When a lever on a tracked machine pulls a steering or clutch cable, something must hold the cable's sheath; this part does that, three to a machine and 600 a year. It stands on the face of a 12 mm steel plate that also carries the lever's pivot, and holds an M8 cable adjuster whose axis runs parallel to that face. The wire ends in an eye on an 8 mm pin, which stands free from 16 to 36 mm off the plate's face, and the stop lies 62 mm from the pin along the wire. The lever's actuator can turn it with 42 N m and the wire pulls at a radius of 18 mm, so the sheath pushes with 2,330 N, many times a day, outdoors.

The sheath's push bends the stop about its foot, so its height matters most. The hole sits 19 mm off the plate, which puts the wire's axis 3 mm from the lever and as near the plate as the eye allows.

The foot is 18 mm wide and 12 mm thick in the direction of the push. The stress there is 2,330 x 19 x 6 / (18 x 12²) = 102 MPa, less than half the yield of S235. In 8 mm plate it would be 231 MPa, right at yield.

The head is rounded by 8 mm and leaves 5 mm of steel beside the M8 thread. The thread runs through all 12 mm, so the adjuster can be set from either side.

It is laser cut from plate, drilled and tapped, then welded to the lever's plate and coated with it. S235 welds without preparation.

The model, in build123d:

```python
"""Lever cable stop."""

from math import atan2, cos, degrees, dist, radians, sin, tan
from build123d import *

STOP_REACH = {"short": 11, "lever": 19, "plain": 26, "long": 38.5}
LEVER_STOP_T = 12


def along(point, angle, length):
    return point[0] + length * cos(radians(angle)), point[1] + length * sin(radians(angle))


def heading(a, b):
    return degrees(atan2(b[1] - a[1], b[0] - a[0]))


def facing(point, way):
    return Plane(point, z_dir=way).location


def outline(points, plane=Plane.XY):
    """A face through the points; a third number rounds that corner."""
    edges, corners = [], []
    for a, b, c in zip(points[-1:] + points[:-1], points, points[1:] + points[:1]):
        r = b[2] if len(b) > 2 else 0
        back, on = heading(b, a), heading(b, c)
        half = ((on - back + 180) % 360 - 180) / 2
        leg = r / tan(radians(abs(half)))
        corners.append((along(b, back, leg), along(b, on, leg)))
        if r:
            edges.append(Edge.make_three_point_arc(corners[-1][0], along(b, back + half, r / sin(radians(abs(half))) - r), corners[-1][1]))
    edges += [Edge.make_line(a[1], b[0]) for a, b in zip(corners, corners[1:] + corners[:1]) if dist(a[1], b[0]) > 1e-6]
    return plane * Face(Wire(edges))


LOW = (Align.CENTER, Align.CENTER, Align.MIN)
Y = Vector(0, 1, 0)


def holes(d, points, way, depth):
    with Locations(*[facing(p, way) for p in points]):
        Cylinder(d / 2, depth, align=LOW, mode=Mode.SUBTRACT)


def side_plate(points, t):
    """A flat piece that stands in the xz plane, centred on y = 0."""
    extrude(outline(points, Plane.XZ), t / 2, both=True)


def side_holes(d, points):
    holes(d, [(x, -500, z) for x, z in points], Y, 1000)


reach = STOP_REACH["lever"]
m = 8
t = LEVER_STOP_T

r = m / 2 + 5 + (m > 8)
with BuildPart() as piece:
    side_plate([(-r, 0), (r, 0), (r, reach + r, r - 1), (-r, reach + r, r - 1)], t)
    side_holes(m, [(0, reach)])

result = piece.part
```
